- Lower pivot of a swinging camera drum, and the way in for its leads.
- Datum: the drum's centre, measured outward along the swing axis.
- The drum's wall runs from 18.5 in to 12, where the camera's room begins. A socket up to 10 mm across may be cut there to suit.
- The fork outside holds a 10 × 13 × 2 shaft seal from 19.8, then a 10 × 15 × 4 bearing from 21.8 to 25.8.
- The drum is already between the arms when this part goes in, from outside.
- Two leads, each 1.4 mm thick, pass through, with plugs up to 5 mm across. They bend away beyond 31.
- Water at 4 m must not get past it into the drum.
- One per crawler, 12 a year.

Because it goes in from outside through the bearing, it is built like a hollow screw, turned from 303. The 5.2 mm bore passes the first plug but not the second: beside the first lead only 3.8 mm is left, 1.2 mm too little for a 5 mm plug. A bore of 6.4 mm would pass it, but would leave the neck a wall of only 0.3 mm. So the second lead is ordered with its contacts crimped on and its plug's housing loose. It is drawn through bare, after the first plug, and the housing is pushed on afterwards. That housing has to come off again whenever this part is taken off the leads, so it is of a kind that releases its contacts, and the cores are marked with their places in it.

From the inside out come an M8 × 0.75 thread 3 mm long, a 7 mm neck for an O-ring, a narrow land, a close pilot of 9.97 mm, and the 10 mm journal under seal and bearing. The pilot centres the part, so the thread only has to hold it. The land keeps the O-ring in its place.

A shoulder of 11.5 mm stands just outside the bearing with 0.05 mm of float. The end stops at 28.8, with its bore chamfered, which leaves the leads room to bend. A 1.5 mm slot takes a screwdriver.

The weak spot is the neck, with a 0.9 mm wall. It takes the pull of the tightened thread, so the part must be done up lightly. The pilot takes the side load.

The part in FreeCAD (millimetres):

```python
"""Wire trunnion."""

import FreeCAD as App
import Part
from FreeCAD import Vector

GROOVE = {1: (1.5, 0.75), 1.5: (2.2, 1.15), 2: (2.7, 1.5), 3: (4.2, 2.3)}  # O-ring groove by cord: width, depth
RUN = 0.03
END_FLOAT = 0.1
MOUTH_PLAY = 0.1
FORK_GAP = 19
TRUNNION_BEARING = (10, 15, 4)
TRUNNION_SEAL = (10, 13, 2)
SEAL_Z = 19.8
CHEEK_ROOM_Z = SEAL_Z + TRUNNION_SEAL[2] + TRUNNION_BEARING[2]
TRUNNION_THREAD = 8
TRUNNION_COLLAR = 14
TRUNNION_BORE = 5.2  # passes the first plug; the second lead goes through before its plug's housing is on
TRUNNION_PILOT_Z = 17
TRUNNION_RING = (7, 1)
TRUNNION_LAND = 0.5
TRUNNION_GLAND, TRUNNION_LAND_Z = TRUNNION_RING[0] + 2 * GROOVE[1][1], TRUNNION_PILOT_Z - TRUNNION_LAND
TRUNNION_THREAD_Z = TRUNNION_LAND_Z - GROOVE[1][0]
SLOT = (1.5, 1.5)
DRUM_Z = 18.5
LENS_ROOM = 24


def half_section(*points):
    """Half section of a turned piece from (diameter, z) corners; a third number chamfers that corner."""
    corners = [Vector(p[0] / 2, 0, p[1]) for p in points]
    outline = []
    for i, (p, corner) in enumerate(zip(points, corners)):
        if len(p) == 3:
            for neighbour in (corners[i - 1], corners[(i + 1) % len(corners)]):
                along = neighbour - corner
                outline.append(corner + along * (p[2] / along.Length))
        else:
            outline.append(corner)
    return Part.Face(Part.makePolygon(outline + [outline[0]]))


def trunnion_journal(foot, edge):
    """Pilot, journal and bearing shoulder; like all heights here, the foot's is taken from the drum's centre."""
    journal, shoulder = TRUNNION_BEARING[0], CHEEK_ROOM_Z + END_FLOAT / 2
    return [(journal - RUN, foot, edge), (journal - RUN, DRUM_Z), (journal, FORK_GAP), (journal, shoulder), (journal + 1.5, shoulder)]


WIRE_TRUNNION_Z, WIRE_TRUNNION_TOP = LENS_ROOM / 2, CHEEK_ROOM_Z + 3


def make_wire_trunnion():
    neck, land = TRUNNION_RING[0], TRUNNION_GLAND - MOUTH_PLAY
    profile = half_section((TRUNNION_BORE, WIRE_TRUNNION_Z), (TRUNNION_THREAD, WIRE_TRUNNION_Z, 0.5), (TRUNNION_THREAD, TRUNNION_THREAD_Z), (neck, TRUNNION_THREAD_Z),
                           (neck, TRUNNION_LAND_Z), (land, TRUNNION_LAND_Z), (land, TRUNNION_PILOT_Z), *trunnion_journal(TRUNNION_PILOT_Z, 0.2),
                           (TRUNNION_BEARING[0] + 1.5, WIRE_TRUNNION_TOP, 0.3), (TRUNNION_BORE, WIRE_TRUNNION_TOP, 0.5))
    trunnion = profile.revolve(Vector(0, 0, 0), Vector(0, 0, 1), 360)
    width, depth = SLOT
    slot = Part.makeBox(TRUNNION_COLLAR, width, depth, Vector(-TRUNNION_COLLAR / 2, -width / 2, WIRE_TRUNNION_TOP - depth))  # for a screwdriver
    return trunnion.cut(slot).removeSplitter()


result = make_wire_trunnion()
Part.show(result)
```
